Four cables leave a test drone side by side, and this part presses them onto a seat on the landing gear so that a pull of 60 N never reaches their plugs. From the middle of the seat, the cables lie at -8.5 and -5 mm (both 2.5 mm thick), 0.5 mm (4.4 mm) and 7 mm (5 mm), half sunk in matching grooves; M3 x 12 screws with 0.5 mm washers enter 5 mm long threaded inserts, flush with the seat, at ±15 mm. The cables are soft-sheathed, must come out for service and mustn't be cut or kinked, and 3 of these parts a year are enough.

Cables of three thicknesses under one flat bar would leave the thin ones loose. So each gets its own half groove, and the bar is printed in nylon powder, which makes the ribbed grooves without special cutters.

Each groove has two ribs that stand 15% of the cable's diameter into each side. They bite the sheath at two places, and the rest of the groove only guides it. The mouth at each end is rounded to 0.49 mm radius, to keep a cable that is pulled sideways off a sharp edge. A flare of 0.4 mm over the last millimetre doesn't: past 22° the cable bends over the flare's own corner, and between the two thin cables the flares leave a ridge only 0.2 mm wide (3.5 - 2 x 1.65), which is sharp and too thin to print soundly. With the rounding, the 1 mm wall between the thin cables ends in all but a full round. The seat's grooves need the same 0.49 mm rounding, which is asked of the seat's designer.

The bar is 40 x 18 mm and 6.5 mm thick. With the washer, that uses 7 mm of the screw and leaves 5 mm, the full insert. Over the thickest cable 4 mm of nylon remains. Whether the ribs hold 60 N depends on the sheaths, and has to be tested with the real cables.

The part in OpenSCAD (millimetres):

```openscad
// Tether clamp. Screwed down on its seat, it squeezes each cable of the tether in a groove of its own.

$fn = 96;
eps = 0.01;

M3_CLEAR = 3.4;
GRIP = [40, 18, 6.5];
GRIP_CORNER_R = 3;
GRIP_SCREW_X = 15;
GRIP_RIB = 0.15;
MOUTH_R = 0.49;  // just under half the wall between the thin cables, so that their mouths don't touch
TETHER = [  // place across the clamp, diameter
    [-8.5, 2.5],  // red
    [-5, 2.5],    // black
    [0.5, 4.4],   // autopilot
    [7, 5],       // computer
];
GRIP_SCREWS = [[-GRIP_SCREW_X, 0], [GRIP_SCREW_X, 0]];

// What the clamp leaves free for a cable: a groove with two ribs that bite its sheath.
module grip_groove(diameter) {
    end = GRIP[1] / 2;
    wide = diameter / 2;
    rib = diameter * (1 / 2 - GRIP_RIB);
    mouth = wide + MOUTH_R;
    side = [
        [wide, 2], [rib, 3], [rib, 4], [wide, 5],
        // rounds the groove's edge at each end
        for (a = [180:-7.5:90]) [mouth + MOUTH_R * cos(a), end - MOUTH_R + MOUTH_R * sin(a)],
        [mouth, end + eps], [0, end + eps],
    ];
    rotate([-90, 0, 0])
        rotate_extrude()
            polygon(concat(
                [for (i = [len(side) - 1:-1:0]) [side[i][0], -side[i][1]]],
                side
            ));
}

module clamp() {
    difference() {
        linear_extrude(GRIP[2])
            difference() {
                offset(r = GRIP_CORNER_R)
                    square([GRIP[0] - 2 * GRIP_CORNER_R, GRIP[1] - 2 * GRIP_CORNER_R], center = true);
                for (p = GRIP_SCREWS)
                    translate(p) circle(d = M3_CLEAR);
            }
        for (cable = TETHER)
            translate([cable[0], 0, 0]) grip_groove(cable[1]);
    }
}

clamp();
```
